- This piece joins a wing's pitch hinge to the swinging arm of an insect-sized drone.
- Datum: the inner end of the pitch axis; u runs toward the wingtip and v upward.
- The hinge is a film strip 2.05 mm long that bends freely within 0.05 mm of the axis, above and below. With its adhesive the film is 0.033 mm thick, and it ends at v = 0.31 mm.
- A stiffener 0.05 mm thick on the wing's side faces this piece across the free strip. The two mustn't touch at 60° of pitch either way, even if each edge is cut 0.01 mm over.
- The arm's front face is flat. Its underside is level at v = 0.31 mm. Its top slopes from v = 0.96 mm at u = −0.2 mm to 0.41 mm at its tip, u = 1.3 mm.
- Air load on the wing is 9 mN, at up to 475 Hz.
- 80 a year.

Pitch angle decides the thickness. Taking the hinge to turn about the middle of its free strip, the outer edges of two 0.05 mm leaves lie 0.066 mm off the film's centre. They meet at 2 × atan(0.05 / 0.066) = 74°, or at 62° with both edges cut 0.01 mm over. Leaves of 0.09 mm would meet at about 50°. So it is 0.05 mm carbon-epoxy, laser-cut and kept in its pinned sheet until the hinge has been pressed.

The lower part is a band along the whole 2.05 mm of film, from v = 0.05 to 0.31 mm, which gives the free strip a straight, stiff edge.

Above v = 0.31 mm it becomes a flag that laps the arm's front face. The flag runs from u = −0.2 to 1.8 mm at its foot and rises to v = 0.80 mm. Its outer edge slopes, much as the arm's top does. About 0.5 mm² lies on the arm for glue.

The part in build123d (millimetres):

```python
"""Mount leaf. Upper front leaf, which laps the crank's arm."""

from build123d import *

LEAF_T = 0.05
HINGE_L, HINGE_GAP = 2.05, 0.1
LEDGE_V, MOUNT_V = 0.31, 0.8  # level of the arm's underside, and the flag's top
MOUNT_U = (-0.2, 0.65, 1.8)
MOUNT_OUTLINE = [(0, HINGE_GAP / 2), (HINGE_L, HINGE_GAP / 2), (HINGE_L, LEDGE_V), (MOUNT_U[2], LEDGE_V),
                 (MOUNT_U[1], MOUNT_V), (MOUNT_U[0], MOUNT_V), (MOUNT_U[0], LEDGE_V), (0, LEDGE_V)]

with BuildPart() as leaf:
    with BuildSketch():
        Polygon(*MOUNT_OUTLINE, align=None)
    extrude(amount=LEAF_T)

result = leaf.part
```
